- Ballast for the front of a pool cleaner, which makes it sink and turns it back down a wall.
- At least 140 g, and nothing toxic.
- It drops into a plastic pocket from above. Measured from the pocket's floor, the oval pocket is 33.3 × 23.3 mm at 0, 33.8 × 23.8 mm at 23 and 34.4 × 24.4 mm at 38.7. From 23 mm up, one long side of the oval opens into a hollow toward the cleaner's tube, 3.6 mm deep at its middle.
- A cap closes the pocket. Its rim comes down to 36.7 mm and leaves an oval of 31.6 × 21.6 mm, narrowing to 31.2 × 21.2 mm at its ceiling, 43.4 mm up.
- It is never seen, but a leak would bring chlorinated water to it.
- It must not knock when the parcel is dropped.
- 30,000 a year.

With lead ruled out, cast iron is the cheap dense choice. The pocket holds about 22.7 cm³ of it, and at 7.2 g/cm³ that gives about 160 g.

Nobody sees the piece, and a bed of sealant takes up its scatter and stops it knocking, so a sand casting is accurate enough. It is tumbled and powder coated in case water gets in.

The lower part is an oval of 33 × 23 mm at its shoulder, tapering by 1.1° toward the floor. This draws from the sand and leaves about 0.7 mm for sealant beside it, but over 4 mm where the pocket opens toward the tube; the closed oval below 23 mm keeps it in place. At 35.5 mm the shoulder steps in by 2 mm, and a boss goes on up to 42.2 mm inside the cap. That uses the cap's hollow and leaves 1.2 mm under both its rim and its ceiling. The mould parts at the shoulder and is poured through the boss. The bottom edge has a 3 mm radius.

CAD program (CadQuery, mm):

```python
"""Weight."""

import math
import cadquery as cq

WALL = 2.3
NECK_FROM = 101
POD_X = 19.5
POD_Y = 14.5
POD_FROM = 60
POD_TOP = 108
COVER_SPIGOT = 2
WEIGHT_GAP, WEIGHT_PLAY = 0.7, 1.2  # beside and above the casting
POCKET_X, POCKET_Y, POCKET_FLOOR = POD_X - WALL, POD_Y - WALL, POD_FROM + WALL
WEIGHT_SHOULDER = NECK_FROM - COVER_SPIGOT - WEIGHT_PLAY - POCKET_FLOOR

shoulder, top = WEIGHT_SHOULDER, POD_TOP - WALL - WEIGHT_PLAY - POCKET_FLOOR
taper = shoulder * math.tan(math.radians(1.1))
half_x, half_y = POCKET_X - WEIGHT_GAP, POCKET_Y - WEIGHT_GAP

neck = (
    cq.Workplane("XY")
    .workplane(offset=shoulder)
    .ellipse(half_x - 2, half_y - 2)
    .workplane(offset=top - shoulder)
    .ellipse(half_x - 2.5, half_y - 2.5)
    .loft()
)
weight = (
    cq.Workplane("XY")
    .ellipse(half_x - taper, half_y - taper)
    .workplane(offset=shoulder)
    .ellipse(half_x, half_y)
    .loft()
    .union(neck)
    .faces("<Z")
    .edges()
    .fillet(3)
)

result = weight
```
